- Fixed shaft on which a record player's platter turns, and which centres the record. 50,000 a year, one each.
- Heights are from the deck's top.
- Chassis: plastic, with a 5.51 mm hole from -20 up to a flat seat at -8.
- Platter: 7.17 mm bore from -7.5 to +14, turning at up to 78 rpm on a washer of 7.3 mm bore.
- Clip: a DIN 6799 size 6, 0.7 mm thick, keeps the platter on when the case is carried. It must stay below the record.
- Record: underside at +18.2, hole 7.24 mm. People drop it on without looking.
- The shut lid's lining is at +42.5.
- The belt pulls sideways with about 1 N. Greased, dry rooms.

The shaft must be round, smooth and cheap, with one step and one groove. Cold heading makes that without chips, in C10C steel, with the groove rolled and the surface nickel plated.

The running part is 7.1 mm across: 0.07 mm of play in the platter and 0.14 in the record. One diameter serves both.

Below it a shank of 5.55 mm, 12 mm long, is pressed into the 5.51 mm hole. Its end is tapered to start straight. The step to 7.1 mm lands on the chassis's seat and sets the height.

The groove is 6 mm across and 0.9 wide, and starts at +14.5. The clip can rise 0.2 mm in it, so the platter has 0.7 mm of lift, and the clip's top stays at least 2.8 mm under the record.

The tip ends at +32, so 13.8 mm stands above the record's underside to guide it on, and 10.5 mm remain under the lid. A 3 mm radius leads the hole over the tip.

The part in CadQuery (millimetres):

```python
"""Spindle."""

import cadquery as cq

SPINDLE_D = 7.1
SPINDLE_TOP = 32
SPINDLE_TIP = 3
SHANK_D, SHANK_L, CLIP_D, CLIP_Z, CLIP_W = 5.55, 12, 6, 14.5, 0.9
HUB_Z = -8


def turned(*points):
    """A half section (radius, z) revolved about z."""
    return cq.Workplane("XZ").polyline(points).close().revolve(360, (0, 0), (0, 1))


SHANK_END = HUB_Z - SHANK_L
SHANK = [(0, SHANK_END), (SHANK_D / 2 - 0.4, SHANK_END), (SHANK_D / 2, SHANK_END + 1), (SHANK_D / 2, HUB_Z), (SPINDLE_D / 2, HUB_Z)]


def make_ring(bore, outside, height):
    return cq.Workplane("XY").circle(outside / 2).circle(bore / 2).extrude(height)


spindle = (
    turned(*SHANK, (SPINDLE_D / 2, SPINDLE_TOP), (0, SPINDLE_TOP))
    .faces(">Z")
    .edges()
    .fillet(SPINDLE_TIP)
    .cut(make_ring(CLIP_D, 2 * SPINDLE_D, CLIP_W).translate((0, 0, CLIP_Z)))
)

result = spindle
```
